Please design the top cover of a two-wheeled arena robot. It closes the body, carries two lamps and leaves the main switch within reach.

Datum: the body's top face; x from the centreline, y back from the front edge.

- Body: 180 × 120 mm, with wheel wells 94 long and 16.5 deep, centred at y 59. Threaded M3 holes at x ±85.5, y 5.5 and 113. A tongue 70 × 2.4 mm, 2 high, stands at x −32.75, y 115.2.
- Lamps at x ±47, y 10.5: 5 mm LEDs from below, under lenses Ø14 and 8 high whose tops must stand 12 mm above the datum.
- Switch: its lever pivots at x −13.5, y 13, leans 35° forward, and its tip sweeps x −21.5 to −5.5.

Upside down, the robot rests about 7.5 N on the two lenses. Indoors, up to 30 °C, away from the motors. Ten a year.

The lenses fix the thickness: 12 mm less their 8 mm leaves a 4 mm plate. PLA is stiff and safe at 30 °C away from the motors, and a flat print suits ten a year.

A solid 4 mm plate is heavier than it needs to be, so fourteen pockets leave a 1.6 mm skin between 2.4 mm ribs. They are 17 mm wide, narrow enough for the skin to bridge as it prints with the outer face up.

Collars 19 mm across and 3.6 high surround the lenses, so a sideways knock does not rest on the glue alone. The LEDs pass through 5.2 mm holes.

A notch 45 × 21 mm, open to the front, lets a finger in; the lever clears its side by 1 mm. The tongue gets a groove 2.8 mm wide and 2.4 deep, with 1 mm to spare at each end. Screw holes are 3.8 mm, to take up scatter between two long prints.

The model, in CadQuery:

```python
"""Lid."""

import cadquery as cq

SIDES = (1, -1)
EDGE = 0.4  # broken edges and lead-ins
SLIP = 0.2  # play between printed pieces
BODY_W = 180
BODY_L = 120
COVER_T = 4
WELL_DEPTH, WELL_L, WHEEL_Y = 16.5, 94, 59
FLOOR_T = 1.6
ARMOUR_T, ARMOUR_TO, TONGUE = 6, 8, (70, 2.4, 2)  # the body's rear wall, and its tongue in the lid
LID_POCKET, LID_RIB, LID_POCKETS_Y = (17, 41), 2.4, 68
NOTCH_W, NOTCH_L = 45, 21
COVER_SCREWS = [(s * 85.5, y) for s in SIDES for y in (5.5, 113)]
COVER_CLEAR = 3.8  # takes up the scatter between two long prints
DOMES = [(s * 47, 10.5) for s in SIDES]
DOME_D = 14
COLLAR_D = 19
COLLAR_H = 3.6
LED_HOLE = 5.2
SIDE_X = BODY_W / 2 - WELL_DEPTH
TONGUE_AT = ((ARMOUR_TO - SIDE_X) / 2, BODY_L - ARMOUR_T + TONGUE[1] / 2)


def body_outline():
    """The body's outline, as a plate of the lid's thickness."""
    return (
        cq.Workplane("XY")
        .box(BODY_W, BODY_L, COVER_T, centered=(True, False, False))
        .pushPoints([(s * BODY_W / 2, WHEEL_Y) for s in SIDES])
        .rect(2 * WELL_DEPTH, WELL_L)
        .cutBlind(COVER_T)
    )


def cover(notched):
    """The lid's plate with its screw holes, outer face up."""
    plate = body_outline()
    if notched:
        plate = plate.cut(cq.Workplane("XY").rect(NOTCH_W, 2 * NOTCH_L).extrude(COVER_T))
    return (
        plate.faces(">Z")
        .edges()
        .chamfer(EDGE)
        .faces(">Z")
        .workplane(origin=(0, 0, COVER_T))
        .pushPoints(COVER_SCREWS)
        .hole(COVER_CLEAR)
    )


collars = (
    cq.Workplane("XY")
    .workplane(offset=COVER_T)
    .pushPoints(DOMES)
    .circle(COLLAR_D / 2)
    .pushPoints(DOMES)
    .circle(DOME_D / 2 + SLIP / 2)
    .extrude(COLLAR_H)
    .faces(">Z")
    .edges()
    .chamfer(EDGE)
)

lid = (
    cover(notched=True)
    .union(collars)
    .faces(">Z")
    .workplane(origin=(0, 0, COVER_T + COLLAR_H))
    .pushPoints(DOMES)
    .hole(LED_HOLE)
)

# ribbed underneath, with a groove for the rear wall's tongue
pockets = (
    cq.Workplane("XY", origin=(0, LID_POCKETS_Y, 0))
    .rarray(LID_POCKET[0] + LID_RIB, LID_POCKET[1] + LID_RIB, 7, 2)
    .rect(*LID_POCKET)
    .extrude(COVER_T - FLOOR_T)
    .edges("|Z")
    .fillet(LID_RIB)
)
groove = (
    cq.Workplane("XY")
    .center(*TONGUE_AT)
    .rect(TONGUE[0] + 2, TONGUE[1] + 2 * SLIP)
    .extrude(COVER_T - FLOOR_T)
)

result = lid.cut(pockets).cut(groove)
```
